An electric actuator pushes a sliding floor section in and out, and its rear end pins to this anchor on the side of a square steel floor tube, 70 mm wide with a 4 mm wall. Taking the pin as datum, the tube's face is 35 mm to the side and runs parallel to the thrust; the pin is an upright M10 bolt at the tube's mid height, and the actuator's 6.2 mm slot lets the anchor reach 12 mm toward the actuator but leaves it free behind. Thrust is 1.5 kN in both directions, with 12 anchors needed a year.

The thrust runs along the tube while the pin stands 35 mm off it, so the anchor works as a short bracket in bending: 1,500 N x 35 mm = 52 N m at the tube.

I cut it from 6 mm S355 plate, for the 6.2 mm slot. Rolled plate may be some tenths over its size, and paint adds to both faces, so within 20 mm of the pin the plate is dressed to 6.1 mm at most and masked before painting. Round the pin it is a 22 mm wide eye with a 10.2 mm hole. Kept at 22 mm to the root, it would see about 108 MPa there, with only a short weld on a 4 mm wall. Widened to 80 mm, the root drops to 8 MPa and the weld spreads along the tube.

All the widening goes to the rear. The edge toward the actuator stays straight, 11 mm from the pin, and so clears the bottom of the slot by 1 mm. It is a flat laser blank, welded on.

CAD program (CadQuery, mm):

```python
"""Rear tab. The pin's axis is z, the tube lies toward +x and the rear toward +y. The plate lies on z = 0, so the tube's mid height is at z = 3."""

import cadquery as cq

FLOOR_RIB_W = 70  # telescoping tube, with its inner seam scarfed; w lies across
HAND_POST_PITCH = 1160  # here, from the middle of the floor to the middle of the tube; ACTUATOR_X counts from there too
ACTUATOR_X = 1090
ACTUATOR_PIN = 10.2
TAB_PLATE_T = 6
TAB_W = 22
TAB_ROOT = 80


def actuator_tab(reach, root):
    return (
        cq.Workplane("XY")
        .moveTo(0, -TAB_W / 2)
        .lineTo(reach, -TAB_W / 2)
        .lineTo(reach, root - TAB_W / 2)
        .lineTo(0, TAB_W / 2)
        .threePointArc((-TAB_W / 2, 0), (0, -TAB_W / 2))
        .close()
        .moveTo(0, 0)
        .circle(ACTUATOR_PIN / 2)
        .extrude(TAB_PLATE_T)
    )


def make_rear_tab():  # the thrust bends it, so it widens toward its rib
    return actuator_tab(HAND_POST_PITCH - FLOOR_RIB_W / 2 - ACTUATOR_X, TAB_ROOT)


result = make_rear_tab()
```
